Design the piece that joins two magnets to a motor shaft, so that they drag a stirring bar round through a hotplate above. The magnets are discs, 20 mm across and 10 high, one with north up and one with south. Taking the motor's mounting face as zero, the 5 mm shaft ends at 13 mm and has a flat 0.5 deep; the magnets' tops must come to 22. Screw heads, 5.6 across on a 25 mm circle, reach up to 3.9, and everything turns in a round well of 61.8 mm. Top speed is 1700 rpm, at which a magnet 17 mm off the axis pulls outward with 14 N. We need 15,000 a year.

Opposite poles face up, so the flux has to get from one magnet to the other underneath. Making the carrier of steel gives it a path there and leaves more field above. Pressed and sintered, the shape comes out with its pockets and hub; then the bore is reamed, an M3 hole tapped and the surface zinc-coated.

The plate is a slot shape, 58 × 24 mm and 4 mm thick, with the magnets 34 mm apart. That clears the well by 1.9 mm at the tips. Pockets 1 mm deep and 20.2 mm across locate the magnets, and their walls back up the adhesive against the 14 N. The plate's underside lies at 9 mm, which puts the magnets' tops at 22.

A hub 14 mm across and 6 mm long reaches down between the motor's screw heads, 2.7 mm clear of them. The set screw goes through it onto the shaft's flat.

CAD program (CadQuery, mm):

```python
"""Magnet carrier; z = 0 is the plate's underside, 9 mm above the motor's mounting face."""

import cadquery as cq

AXLE_D = 5
MAGNET_D = 20
MAGNET_PITCH = 34
CARRIER_W, CARRIER_T, POCKET, HUB_D, HUB_H = 24, 4, 1, 14, 6


def carrier_blank():
    """An iron yoke that closes the magnets' flux."""
    return (
        cq.Workplane("XY")
        .slot2D(MAGNET_PITCH + CARRIER_W, CARRIER_W)
        .extrude(CARRIER_T)
        .union(cq.Workplane("XY").circle(HUB_D / 2).extrude(-HUB_H))
        .faces(">Z")
        .workplane(origin=(0, 0, 0))
        .pushPoints([(-MAGNET_PITCH / 2, 0), (MAGNET_PITCH / 2, 0)])
        .hole(MAGNET_D + 0.2, POCKET)
    )


carrier = (
    carrier_blank()
    .faces(">Z")
    .workplane(origin=(0, 0, 0))
    .hole(AXLE_D + 0.02)
)
set_screw = (
    cq.Workplane("XZ")
    .center(0, -HUB_H / 2)
    .circle(1.5)  # M3 set screw
    .extrude(-HUB_D)
)

result = carrier.cut(set_screw)
```
